- Ribbed black "ear" in each side of a toy robot's head, for looks only. One design should serve both sides.
- Datum: the recess's floor on the head's side, outward positive; the seam between upper and lower head shell runs level through the ear's middle.
- The floor has a window about 18 mm long and 16.3 mm high, half in each shell. The wall there is 1.8 mm thick.
- Inside, ribs of the shells stand 3.4 mm behind the datum, 6 mm either side of the middle.
- A cross rib of the upper shell has its front face 10 mm from the ear's middle, toward the back of the head. It reaches down to 8.5 mm above the seam.
- The recess is 18.6 mm long at its floor and 5.3 mm deep. The ear mustn't stand out of it.
- It must stand a 90 N pull by a child.
- 200,000 a year, so no screws or glue if possible.

Since the window is split by the seam, the head shells can trap the ear as they close, and it needs no fastener. It has a hidden flange, 19.4 × 18.4 mm and 1.1 mm thick, between the wall and the inner ribs. About 0.5 mm of play is left there. Lengthwise the upper shell's cross rib sets the flange's size: at 20 mm its upper rear corner would touch the rib, with no clearance. 19.4 mm leaves 0.3 mm to the rib, and still overlaps the window by about 0.7 mm at each end. A 90 N pull shears 2 × (17.6 + 16) × 1.1 = 74 mm² of flange, only 1.2 MPa.

The visible block is 17.6 × 16 mm. A middle rib rises 4.1 mm, with a narrow groove and a sloping shoulder on each side, so it stays 1.2 mm below the head's side. The shape is the same either way up and either way round, so one mould makes both ears.

Black ABS is injection moulded and gated on the flange. A pocket from behind leaves 1.5 mm side walls and 1.6 mm under the grooves. The middle rib remains thicker, at 2.7 mm.

CAD program (CadQuery, mm):

```python
"""Ear of a toy robot's head."""

import cadquery as cq

DRAFT = 0.8
ROOT = 0.7
EAR_L = 17.6
EAR_H = 16
EAR_RIBS = [(8, 0), (8, 1.6), (6.2, 3.1), (3.9, 3.4), (3.3, 3), (2.7, 3), (2, 4.1)]  # up, out


def both(half):
    """A whole outline from its right half, bottom to top."""
    return [*half, *[(-x, *rest) for x, *rest in reversed(half)]]


ear = (
    cq.Workplane("YZ")
    .polyline(both([(EAR_H / 2, -2), *EAR_RIBS[1:]]))
    .close()
    .extrude(10, both=True)
)
ear = ear.intersect(
    cq.Workplane("XY", origin=(0, 0, -2)).rect(EAR_L, EAR_H).extrude(7, taper=DRAFT)
)

# the flange; its length clears the upper shell's cross rib
flange = (
    cq.Workplane("XY", origin=(0, 0, -3.1))
    .rect(EAR_L + 1.8, EAR_H + 2.4)
    .extrude(1.1, taper=DRAFT)
)

# A hollow whose walls meet its floor in a radius.
pocket = (
    cq.Workplane("XY", origin=(0, 0, -4))
    .placeSketch(cq.Sketch().rect(EAR_L - 3, EAR_H - 3).vertices().fillet(1))
    .extrude(5.4, taper=DRAFT)
    .faces(">Z")
    .edges()
    .fillet(ROOT)
)

result = ear.union(flange).cut(pocket)
```
